Each gyroscope carries its own drives on one side of its round housing, and this part holds them there. Take x across and y up, from the wheel's centre.

The housing offers two flat lands, about 42 wide at y −51 to −39 and 37 wide at y 31 to 42. Between them its body lies 0.5 lower. M4 threads are at x ±15, y −44.5 and 36.5, and 3.02 dowel holes at (8.5, −44.5) and (−8.5, 36.5). Motor leads come out at the bottom middle, through an opening 8 wide.

A servo drive, 29 × 42, is centred at (−23.5, 5), with M2.5 threads in its base at ±11, ±17.5 from there; it gives off heat. A stack of boards, 44 × 48 and 22 high, is centred at (16, 3), with 2.7 holes at ±18.5, ±20.5. Both take their plugs at their lower edges, and these reach 7 further down, before their leads. A plastic hood covers both and must go on one way only. Ten are built in a year.

Flat lands on one side and flat-based electronics on the other call for a plate. It is cut by laser from 4 mm 6061, which also spreads the servo drive's heat, and the holes are drilled.

The main field is 80 × 67. Its width is just enough for drive and boards side by side, and the 17 below the boards is for plugs and leads. A tab 42 wide reaches up and down to the housing's lands, with a notch of 10 at the bottom for the motor leads.

All screws from below are countersunk, because only 0.5 is free over the housing's body. Those for the boards are threaded into the plate and stand up as studs, so spacers and boards can be stacked over them. They are 30 long and must be threaded right up to the head: many screws of that length have a plain shank there, which the plate's thread won't take. The dowel holes are reamed to 2.98, so the pins stay in the tray when it comes off.

The hood is screwed into M2 threads in the plate's edges, and a small notch in one edge takes a key that lets it on one way only. A window of 26 × 34 lies under the boards.

CAD program (build123d, mm):

```python
"""Electronics tray, lying flat: x and y are the brief's, z = 0 is the face on the housing, and down is toward the housing."""

import math
from build123d import *

def paired(x, ys):
    """Points left and right of the middle."""
    return [(side * x, y) for y in ys for side in (-1, 1)]


PITCH = {2: 0.4, 2.5: 0.45, 3: 0.5, 4: 0.7, 5: 0.8, 6: 1}
CLEAR = {2: 2.4, 2.5: 2.9, 3: 3.4, 4: 4.5, 5: 5.5, 6: 6.6}
SUNK = 2.24  # ISO 10642 head, in diameters
DRILL_POINT = 118
DOWEL_D = 3
DOWEL_TIGHT = 0.02  # interference of a pressed dowel that nothing shuts in
PRINT_GAP = 0.3
FLAT_SCREWS = paired(15, [-44.5, 36.5])
FLAT_DOWELS = [(8.5, -44.5), (-8.5, 36.5)]
LEAD_WAY_W = 8
TRAY_W, TRAY_Y, TRAY_T, TRAY_TAB_W, TRAY_TABS_Y, TRAY_R = 80, (-38, 29), 4, 42, (-51, 42), 3
TRAY_WINDOW, TRAY_KEY, TRAY_KEY_Y = (26, 34), (2, 4), 8  # the key lets the cover on one way only
SERVO_AT = (-23.5, 5)
SERVO_HOLES = paired(11, [-17.5, 17.5])
BOARD_AT = (16, 3)
BOARD_HOLES = paired(18.5, [-20.5, 20.5])
SHROUD_SCREWS_Y = (-28, 19)
DOWN = (Align.CENTER, Align.CENTER, Align.MAX)


def underside(z):
    """The plane of a face that looks down, with x as it is and y turned over."""
    return Plane((0, 0, z), x_dir=(1, 0, 0), z_dir=(0, 0, -1))


def flipped(points):
    """Points as an underside plane counts them."""
    return [(x, -y) for x, y in points]


def hole(d, depth):
    Cylinder(d / 2, depth, align=DOWN, mode=Mode.SUBTRACT)


def blind_hole(d, depth):
    hole(d, depth)
    with Locations((0, 0, -depth)):
        Cone(0, d / 2, d / 2 / math.tan(math.radians(DRILL_POINT / 2)), align=DOWN, mode=Mode.SUBTRACT)


def blind_thread(d, depth):
    blind_hole(d - PITCH[d], depth + 2 * PITCH[d])
    hole(d, depth)


def sunk_hole(d, depth):
    hole(CLEAR[d], depth)
    Cone(CLEAR[d] / 2, SUNK * d / 2, (SUNK * d - CLEAR[d]) / 2, align=DOWN, mode=Mode.SUBTRACT)


def middle(span):
    return (span[0] + span[1]) / 2


def extent(span):
    return span[1] - span[0]


SERVO_SCREWS, STACK_SCREWS = ([(at[0] + x, at[1] + y) for x, y in holes] for at, holes in ((SERVO_AT, SERVO_HOLES), (BOARD_AT, BOARD_HOLES)))
SHROUD_PLANES = [Plane((side * TRAY_W / 2, y, TRAY_T / 2), x_dir=(0, side, 0), z_dir=(side, 0, 0)) for side in (-1, 1) for y in SHROUD_SCREWS_Y]
SHROUD_THREAD = 4.5


def tray_outline():
    with BuildSketch() as sketch:
        with Locations((0, middle(TRAY_Y))):
            Rectangle(TRAY_W, extent(TRAY_Y))
        with Locations((0, middle(TRAY_TABS_Y))):
            Rectangle(TRAY_TAB_W, extent(TRAY_TABS_Y))
        fillet(sketch.vertices(), TRAY_R)
        with Locations((0, TRAY_TABS_Y[0])):
            RectangleRounded(LEAD_WAY_W + 2, 16, TRAY_R, mode=Mode.SUBTRACT)
        with Locations(BOARD_AT):
            RectangleRounded(*TRAY_WINDOW, TRAY_R, mode=Mode.SUBTRACT)
        with Locations((TRAY_W / 2, TRAY_KEY_Y)):
            RectangleRounded(2 * TRAY_KEY[0] + 2 * PRINT_GAP, TRAY_KEY[1] + 4 * PRINT_GAP, 1, mode=Mode.SUBTRACT)
    return sketch.sketch


with BuildPart() as part:
    extrude(tray_outline(), TRAY_T)
    with Locations((0, 0, TRAY_T)):
        with Locations(*FLAT_SCREWS):
            sunk_hole(4, TRAY_T)
        with Locations(*STACK_SCREWS):
            hole(2.5, TRAY_T)
        with Locations(*FLAT_DOWELS):
            hole(DOWEL_D - DOWEL_TIGHT, TRAY_T)
    with Locations(underside(0)):
        with Locations(*flipped(SERVO_SCREWS)):
            sunk_hole(2.5, TRAY_T)
        with Locations(*flipped(STACK_SCREWS)):  # these screws stand as studs, and guide the spacers and boards
            Cone(0, SUNK * 2.5 / 2, SUNK * 2.5 / 2, align=DOWN, mode=Mode.SUBTRACT)
    with Locations(*SHROUD_PLANES):
        blind_thread(2, SHROUD_THREAD)

result = part.part
```
